The core of a UV lamp tower needs a wall that keeps stray UV-C off the cables and guides the cooling air downwards. It comes in four equal quarters, so that one side can be opened: 400 panels a year.

Datum is the tower's axis and the panel's lower edge. The rims of two 4 mm shelves stand inside at 153.7 mm radius, their undersides 237 and 481 mm up, and lamp tubes outside begin at 155.0. The base plate lies 3 mm below the lower edge, the top plate 1,011 mm above it. At the middle of each quarter, two metal cleats with M4 threads meet the wall's inner face, 19 and 989 mm up; the panel must be earthed through them. Four lamp tubes have screw heads on their backs, 975 mm up, at 11.25 and 33.75 degrees to each side of the middle. They are 6 mm wide and need clearance.

Only 1.3 mm lies between the shelf rims and the lamp tubes, so the wall has to be thin metal; UV-C would also age a plastic sheet. I use 0.5 mm 5052-H32, laser-cut flat with all its holes and rolled to a quarter circle of 154.6 mm outer radius. That leaves 0.4 mm to the rims and 0.4 mm to the tubes.

The rims back the sheet at its seams, where it would otherwise flap. They do so at two heights only: above the upper shelf some 520 mm of each seam has nothing behind it and may still flap, so listen for rattle there on the first tower, with the fan running and on the move. Neighbouring panels are 0.6 mm apart, enough to lift one out without moving the next.

Two 4.5 mm holes on the middle line take the cleat screws. With toothed washers these also make the earth connection. Four 10 mm holes clear the lamp tubes' screw heads.

CAD program (build123d, mm):

```python
"""Liner panel. A quarter of the core's wall, about +x."""

import math
from build123d import *

CLEAR = {3: 3.4, 4: 4.5, 5: 5.5, 6: 6.6, 8: 9}
BASE_Z = 70
BASE_T = 10
BASE_TOP = BASE_Z + BASE_T
MODULES = 16
PITCH = 360 / MODULES
TOP_Z = 1094
MODULE_PLAY = 1.5  # a module is screwed to the base, and floats under the top plate on a locating screw
MODULE_TOP = TOP_Z - MODULE_PLAY
BLOCK_FLANGE = 3
EARTH_Z = 1058
TUBE_Z = BASE_TOP + BLOCK_FLANGE
TUBE_L = MODULE_TOP - BLOCK_FLANGE - TUBE_Z
LINER_R, LINER_T, LINER_GAP, LINER_HOLE = 154.6, 0.5, 0.6, 10  # four panels round the core, as long as the tubes
CLEAT_SCREW = 22
LINER_ANGLES = [PITCH * (k - 1.5) for k in range(MODULES // 4)]
CUT = Mode.SUBTRACT
LINER_SCREW_Z = (BASE_TOP + CLEAT_SCREW, TOP_Z - CLEAT_SCREW)
LINER_HOLES = [(CLEAR[4], 0, z) for z in LINER_SCREW_Z] + [(LINER_HOLE, a, EARTH_Z) for a in LINER_ANGLES]  # the large ones clear the modules' earth screws

arc = 90 - math.degrees(LINER_GAP / LINER_R)
with BuildPart() as panel:
    with BuildSketch(Plane.XZ.rotated((0, 0, -arc / 2))), Locations((LINER_R, 0)):
        Rectangle(LINER_T, TUBE_L, align=(Align.MAX, Align.MIN))
    revolve(revolution_arc=arc)
    for diameter, a, z in LINER_HOLES:
        with Locations(Rot(0, 0, a) * Pos(LINER_R, 0, z - TUBE_Z) * Rot(0, 90, 0)):
            Cylinder(diameter / 2, 4, mode=CUT)

result = panel.part
```
